Two cross members carry the electronics tray inside the welded steel hull of a tracked robot; this is one of them. It spans the hull's side walls, whose inner faces are 648 mm apart. The flat tray lies on top and has holes for 5 mm screws on the hull's centre line and 270 mm to each side of it. Tray and units weigh about 8 kg; allow five times that for kerbs, shared by both members. Once the tray is in, only its top can be reached. The yearly need is 200.

A straight member with a flat top and some depth is what rolled angle already is, so I saw it from 30 x 30 x 5 mm S235 angle, 648 mm long, and weld its ends to the hull sides. Folded sheet would do the same work with an extra operation.

The load is 8 × 9.81 × 5 / 2, about 200 N. Spread over the span it bends the rail with 200 × 648 / 8 = 16,200 N mm. This angle has a section modulus of about 1,040 mm³, so the stress is 16 MPa and the size has plenty in hand.

Nobody can hold a nut under the tray, so the three M5 holes are tapped through the 5 mm flange, which gives six threads. They sit 17 mm from the heel, clear of the upright leg. A jig sets them, and the rail is powder coated with the hull after welding, with its threads plugged so that the screws still enter.

CAD program (build123d, mm):

```python
"""Tray rail, drawn upside down: the tray lies against the face at z = 0, and the upright leg points to +Z. X = 0 is the hull's centre line."""

import math
from collections import namedtuple
from build123d import *

Z = Vector(0, 0, 1)
PITCH = {3: 0.5, 4: 0.7, 5: 0.8, 6: 1, 8: 1.25, 10: 1.5, 12: 1.75, 16: 2}
HULL_X = 328
WALL_T = 4
SUNK_HEAD = 11.2
RAIL = 30
TRAY_X = 285


def at(x, y, z, up=Z, right=None):
    return Plane((x, y, z), x_dir=right, z_dir=up).location


def corner(before, point, after, r):
    """Start, middle and end of the arc that rounds a corner."""
    a, b = (before - point).normalized(), (after - point).normalized()
    half = math.radians(a.get_angle(b)) / 2
    return point + a * (r / math.tan(half)), point + (a + b).normalized() * (r / math.sin(half) - r), point + b * (r / math.tan(half))


def outline(points, plane=Plane.XY):
    """A sketch through corners (u, v) or (u, v, radius)."""
    if sum(a[0] * b[1] - b[0] * a[1] for a, b in zip(points, points[1:] + points[:1])) < 0:
        points = points[::-1]
    spots = [Vector(p[0], p[1]) for p in points]
    arcs = [corner(spots[k - 1], spots[k], spots[(k + 1) % len(spots)], p[2]) if len(p) > 2 and p[2] else (spots[k],) for k, p in enumerate(points)]
    edges = []
    for arc, following in zip(arcs, arcs[1:] + arcs[:1]):
        if len(arc) > 1:
            edges.append(Edge.make_three_point_arc(*arc))
        if (arc[-1] - following[0]).length > 1e-5:
            edges.append(Edge.make_line(arc[-1], following[0]))
    return plane * Face(Wire(edges))


def half_section(points):
    """The sketch of a turned piece, (radius, z), to revolve about Z."""
    return outline(points, Plane.XZ)


Bore = namedtuple("Bore", "kind at along d depth pitch spare", defaults=[None, 3])


def drilled(hole):
    """Diameter and depth of the drill that makes a hole."""
    pitch = hole.pitch or PITCH.get(hole.d, 0)
    if hole.kind.startswith("tap"):
        return round((hole.d - pitch) * 20 + 0.01) / 20, hole.depth + hole.spare * pitch
    return (hole.d - 0.2, hole.depth + 1) if hole.kind == "ream" else (hole.d, hole.depth)


def bore(holes):
    """Drilled, countersunk, reamed and tapped holes in the piece that is being built."""
    for hole in holes:
        d, depth = drilled(hole)
        step = [(d / 2, hole.depth), (d / 2, depth)] if d < hole.d else []
        point = 0 if hole.kind == "flat" else d / 2 / math.tan(math.radians(59))
        mouth = [(SUNK_HEAD / 2, -1), (SUNK_HEAD / 2, 0), (d / 2, (SUNK_HEAD - d) / 2)] if hole.kind == "sunk" else [(hole.d / 2, -1)]
        profile = half_section([(0, -1), *mouth, (hole.d / 2, hole.depth), *step, (0, depth + point)])
        add(at(*hole.at, hole.along) * Solid.revolve(profile, 360, Axis.Z), mode=Mode.SUBTRACT)


TRAY_SCREW_X, RAIL_T = (-TRAY_X + 15, 0, TRAY_X - 15), 5
RAIL_TAPS = [Bore("tap through", (x, RAIL / 2 + 2, 0), Z, 5, RAIL_T) for x in TRAY_SCREW_X]

with BuildPart() as rail:
    extrude(outline([(0, 0), (RAIL, 0), (RAIL, RAIL_T), (RAIL_T, RAIL_T), (RAIL_T, RAIL), (0, RAIL)], Plane.YZ), HULL_X - WALL_T, both=True)
    bore(RAIL_TAPS)

result = rail.part
```
